The rear axle beam of a spraying robot rocks on a 25 mm pin, held at each end by one of these plates. We need 3,000 a year.

Datum: the pin's axis, x across, z up.
- Frame rails: inner faces at x = ±209.3, from z = 40 to 90.8.
- A bridge sheet meets the plate at z = 79 to 82, two floor sheets at z = 46 to 49.
- A keeper stops the pin turning: two M6 screws at x = ±19, z = 17.
- A 13 mm suction hose (18 outside) passes in a 24 mm bush at x = 0, z = 42.
- Near each rail, between floor and bridge, an M16 elbow plug must pass beside two 8 mm cables.

Loads on one plate at the pin: 1.5 kN up in a rut, 2.5 kN up or down from braking, 2.5 kN sideways in a skid turn. It lives in mud and spray.

The plate spans two rails and takes its load in the middle, so it is 110 mm deep at the pin and 44 mm at the rails. I use 7.94 mm 6061-T6, which welds to the rails. With all loads together the pin presses with about 4.7 kN on 25 × 7.94 mm, or 24 MPa.

The profile is laser-cut. At 419 mm it is too long for our tumbler, so its edges are broken on the mill. The 25 mm bore is drilled and reamed after welding, in line with the opposite plate, because weld heat would pull two finished bores apart.

The cable openings are 44 × 25 mm slots at x = ±181, z = 62, between floor and bridge. They leave strips of 11.3 mm above and about 9 mm below. These are the weak places, and the sheets welded beside them must share the load. Both plates carry the keeper's threads, so either fits either end.

The model, in CadQuery:

```python
"""Pivot plate, drawn flat from the pin's axis: y is up, and z runs through its thickness, away from the beam.
RAIL_LOW, RAIL_TOP and the constants that end in _Z are heights above the ground."""

import cadquery as cq

SIDES = (-1, 1)
RAIL_W = 25.4
RAIL_H = 50.8
RAIL_X = 222
RAIL_LOW = 362
RAIL_IN = RAIL_X - RAIL_W / 2
RAIL_TOP = RAIL_LOW + RAIL_H
PIVOT_Z = 322
PIVOT_D = 25
PIVOT_T = 7.94
KEEPER_SCREWS = [(-19, 17), (19, 17)]
WAY_Z = 384
HOSE_WAY_Z = 364
CABLE_WAY_X = 181
CABLE_WAY = (44, 25)
BUSH_HOLE = 24

low, top = RAIL_LOW + 2 - PIVOT_Z, RAIL_TOP - 5 - PIVOT_Z
half = [(22, -24), (198, low), (RAIL_IN, low), (RAIL_IN, top)]

plate = (
    cq.Workplane("XY")
    .polyline(half + [(-x, y) for x, y in reversed(half)])
    .close()
    .extrude(PIVOT_T)
)
plate = plate.edges("|Z").filter(lambda e: 100 < abs(e.Center().x) < 200).fillet(30)
plate = plate.edges("|Z").edges("<Y").fillet(20)

# threads are plain, at their major diameter
result = (
    plate.faces(">Z")
    .workplane(origin=(0, 0, 0))
    .pushPoints([(0, 0)])
    .hole(PIVOT_D)
    .pushPoints(KEEPER_SCREWS)
    .hole(6)
    .pushPoints([(0, HOSE_WAY_Z - PIVOT_Z)])
    .hole(BUSH_HOLE)
    .pushPoints([(s * CABLE_WAY_X, WAY_Z - PIVOT_Z) for s in SIDES])
    .slot2D(*CABLE_WAY)
    .cutThruAll()
)
```
